A rising cab hangs between two upright plates whose inner faces are 636 mm apart. Two cross members join them at the back, and each carries a guide roller. One design serves both places, so 40 are needed a year.

Datum is the roller's axis, midway between the plates.
- The roller sits on a stub of 70 mm diameter, welded to the rear face. The middle of its tread is 36 mm behind that face.
- The roller pushes sideways with up to 30 kN when the load is held out.
- A mast rail passes 12 mm behind the rear face.
- A 6 mm web, cut to suit, joins the two members edge to edge.
- On the lower member a height sensor stands 85 mm above the axis, held from above by two M6 screws at x = 180.5 and 264.5 mm.

The sideways push acts behind the member, so it also twists it about an upright axis. With a 20 mm plate the lever to mid-thickness is 46 mm, and the moment is 30 kN × 46 mm = 1.38 kN m, half to each side.

The plate is tallest where that is greatest. It is 165 mm high in the middle, which gives 63 MPa, and 120 mm toward the ends, where about 60 MPa is the most. The middle reaches 80 mm below the axis, so the stub's weld has steel all round it.

S355 plate is laser cut to this outline, with 15 mm radii where the height changes. The flat rear face leaves the full 12 mm to the rail.

The top edge is straight at 85 mm and has two M6 threads for the sensor. The upper member gets them too, and so both are the same piece.

The model, in CadQuery:

```python
"""Carriage tie."""

import math
import cadquery as cq

SIDES = (-1, 1)
PITCH = {3: 0.5, 4: 0.7, 5: 0.8, 6: 1, 8: 1.25, 10: 1.5, 12: 1.75, 16: 2, 20: 2.5, 24: 3}
DRILL_POINT = 118
PLATE_T = 20
WIRE_X = (205, 240)
CARRIAGE_X = (318, 338)
CARRIAGE_TIE_TOP = 85
CARRIAGE_TIE_BOTTOM = [(CARRIAGE_X[0], -35), (95, -35), (75, -80)]
CARRIAGE_TIE_ROUND = 15
CAB_ENCODER_SCREW_X = 42


def middle(span):
    return sum(span) / 2


def symmetric(*half):
    """The corners of a whole outline from those of its right half."""
    return [*half, *[(-x, z) for x, z in reversed(half)]]


def core(size):
    return round(size - PITCH[size] + 0.001, 1)


def tapped(size, depth):
    """A blind thread down from the origin, with the core hole three pitches deeper."""
    r = core(size) / 2
    core_depth = depth + 3 * PITCH[size]
    tip = r / math.tan(math.radians(DRILL_POINT / 2))
    return (
        cq.Workplane("XZ")
        .polyline([
            (0, 0),
            (size / 2, 0),
            (size / 2, -depth),
            (r, -depth),
            (r, -core_depth),
            (0, -core_depth - tip),
        ])
        .close()
        .revolve(360, (0, 0), (0, 1))
    )


tie = (
    cq.Workplane("XZ")
    .polyline(symmetric((CARRIAGE_X[0], CARRIAGE_TIE_TOP), *CARRIAGE_TIE_BOTTOM))
    .close()
    .extrude(PLATE_T / 2, both=True)
    .edges("|Y")
    .edges(cq.selectors.BoxSelector((-100, -PLATE_T, -90), (100, PLATE_T, -30)))
    .fillet(CARRIAGE_TIE_ROUND)
)

for s in SIDES:
    x = middle(WIRE_X) + s * CAB_ENCODER_SCREW_X
    tie = tie.cut(tapped(6, 14).translate((x, 0, CARRIAGE_TIE_TOP)))

result = tie
```
